Background: this winding carries a breaker pole's full current and must pull in a plunger on a short circuit.

Datum: the winding's axis, and the inner face of the yoke's lower leg as height 0. x points toward the yoke's open side, y to one side.
- Upper yoke leg: inner face at 18.0. Yoke back: inner face at x = -6.2. The yoke is 12 mm wide.
- A bobbin of 8.0 mm diameter slides through afterwards.
- Lower lead: runs down along a copper stub at x = -1.9, y = 7.8, to height -5.6, and is brazed there.
- Upper lead: goes up through a 1.7 mm hole at x = 3.0, y = 7.8, in a tab from 19.8 to 21.4.
- Duty: 10 A continuous, at least 750 ampere-turns at 80 A.
- Quantity: 400,000 a year.

750 ampere-turns at 80 A need 9.4 turns. The positions of the two leads allow nine whole turns and a part, 9.6 in all, which gives 770.

Thick wire keeps the winding cool, and the yoke limits it. Copper wire of 1.6 mm at a pitch of 1.65 makes a single layer 17.5 mm long in the 18.0 available. Wire of 1.8 mm would need over 19. The section is 2.0 mm², so 10 A means 5 A/mm². That is acceptable in one open layer, which loses about 0.26 W (300 mm of wire in the turns, 2.6 mΩ).

The bore is 8.3 mm, for the 8.0 bobbin. The outside is 11.5 mm, 0.4 clear of the yoke's back. Both leads leave sideways and turn along the axis with a 2.1 mm bend, passing 1 mm outside the yoke's edge. The 0.05 mm between turns leaves room for the varnish.

The part in CadQuery (millimetres):

```python
"""Coil. x and y are the brief's, from the winding's axis; z points up, and the brief's height 0 is at z = 50.21."""

from math import acos, atan2, cos, degrees, hypot, radians, sin, sqrt
import cadquery as cq


def polar(r, angle, centre=(0, 0)):
    return centre[0] + r * cos(radians(angle)), centre[1] + r * sin(radians(angle))


def heading(a, b):
    return degrees(atan2(b[1] - a[1], b[0] - a[0]))


STRIP_T = 1.21
COIL_U, COIL_R, COIL_WIRE, COIL_PITCH, COIL_TURNS, LEAD_Z, LEAD_BEND = 32.3, 4.95, 1.6, 1.65, 9, -7.8, 2.1
YOKE_V = 49
CORE_V = YOKE_V + STRIP_T
COIL_V = CORE_V + 1.05
STUB_U = 29
LEAD_LOW, LEAD_TOP = (STUB_U + (STRIP_T + COIL_WIRE) / 2, 44.6), (35.3, 72.1)


def wire_along(edges, d):
    path = cq.Wire.assembleEdges(edges)
    section = cq.Wire.makeCircle(d / 2, path.positionAt(0), path.tangentAt(0))
    return cq.Solid.sweep(section, [], path, makeSolid=True, isFrenet=False)


def helix(r, pitch, start, wrap, z=0):
    """Edges of about half a turn each."""
    count = round(wrap / 180)
    rise = pitch * wrap / 360 / count
    turn = cq.Wire.makeHelix(pitch, rise, r).Edges()[0]
    return [
        turn.moved(cq.Location(cq.Vector(0, 0, z + k * rise), cq.Vector(0, 0, 1), start + k * wrap / count))
        for k in range(count)
    ]


def bent_lead(corners, radius):
    """Line, bend and line through three corners with a right angle at the middle one."""
    first, corner, last = (cq.Vector(*p) for p in corners)
    back, on = (first - corner).normalized(), (last - corner).normalized()
    a, b = corner + back * radius, corner + on * radius
    middle = corner + (back + on) * (radius * (1 - sqrt(0.5)))
    return [cq.Edge.makeLine(first, a), cq.Edge.makeThreePointArc(a, middle, b), cq.Edge.makeLine(b, last)]


def coil_corners():
    """Start angle and wrap of the winding, and the corners of both leads from the winding outward."""
    low, top = (LEAD_LOW[0] - COIL_U, -LEAD_Z), (LEAD_TOP[0] - COIL_U, -LEAD_Z)
    start = heading((0, 0), low) + degrees(acos(COIL_R / hypot(*low)))
    end = heading((0, 0), top) - degrees(acos(COIL_R / hypot(*top)))
    wrap = 360 * COIL_TURNS + (end - start) % 360
    leads = (start, COIL_V, low, LEAD_LOW[1]), (end, COIL_V + COIL_PITCH * wrap / 360, top, LEAD_TOP[1])
    return start, wrap, [[(*polar(COIL_R, angle), z), (*place, z), (*place, v)] for angle, z, place, v in leads]


start, wrap, leads = coil_corners()
low, top = (bent_lead(corners, LEAD_BEND) for corners in leads)
coil = wire_along([*low, *helix(COIL_R, COIL_PITCH, start, wrap, COIL_V), *top], COIL_WIRE)

result = cq.Workplane(obj=coil)
```
